In a bubbler, carrier gas rises through a liquid precursor and takes vapour with it. This part leads the gas and vapour from the bubbler's lid up to a hand valve. There are two bubblers in a machine, each with one such line: 40 a year.

The datum is the centre of the lid's top face, with z up and y toward the valve. The lid is 6 mm thick and has a 6.4 mm through hole at y = 15. The valve's stub points straight down and ends at y = 38, z = 70. It is tube, 6.35 mm outside and 4.55 inside, and takes an orbital butt weld whose head is 12.7 mm wide. A fill plug with a 17 mm hexagon stands on the lid's axis from z = 14 to 32, and a spanner must reach it.

The vapour is at up to 130 °C and may condense if a heater fails. The full bubbler with its jacket, about 0.7 kg, hangs on this line and one more like connection.

Anything that condenses here should run back into the bubbler, so the line must climb all the way. I use one piece of 316L tube with two 45 degree bends: up from the lid, outward by 23 mm, and up again to the valve. Two elbow fittings would do the same with more welds in a toxic line.

The tube matches the valve's stub, 6.35 by 4.55 mm, so the bore runs on without a step. It ends flush with the lid's underside, as far from the liquid as it can be. The bends have a 15 mm radius. Above them, 19 mm stay straight for the weld head.

The slope also makes room for the spanner: at the top of the fill plug, the tube is already 20 mm from the axis.

Half the bubbler's weight, 3.5 N, acts on a 23 mm offset: 3.5 × 23 / 18.5 mm³ = 4.4 MPa. The 0.9 mm wall carries that easily. The tube is electropolished before it is welded to the valve.

The model, in CadQuery:

```python
"""Outlet leg."""

import math

import cadquery as cq

GAS_TUBE = 6.35
GAS_BORE = 4.55
GAS_BEND = 15
BUBBLER_SPAN = 76
POT_LID_T = 6
POT_NECK = 70
LEG_SPAN = 30
OUTLET_LEG = [(BUBBLER_SPAN / 2, POT_NECK), (BUBBLER_SPAN / 2, 45), (LEG_SPAN / 2, 22), (LEG_SPAN / 2, -POT_LID_T)]


def bent_tube(points):
    top, upper, lower, foot = points
    # Both bends turn by the slope of the middle run
    angle = math.atan2(upper[0] - lower[0], upper[1] - lower[1])
    setback = GAS_BEND * math.tan(angle / 2)
    dy, dz = setback * math.sin(angle), setback * math.cos(angle)
    path = (
        cq.Workplane("YZ")
        .moveTo(*top)
        .lineTo(upper[0], upper[1] + setback)
        .tangentArcPoint((upper[0] - dy, upper[1] - dz), relative=False)
        .lineTo(lower[0] + dy, lower[1] + dz)
        .tangentArcPoint((lower[0], lower[1] - setback), relative=False)
        .lineTo(*foot)
    )
    return (
        cq.Workplane("XY", origin=(0, *top))
        .circle(GAS_TUBE / 2)
        .circle(GAS_BORE / 2)
        .sweep(path)
    )


result = bent_tube(OUTLET_LEG)
```
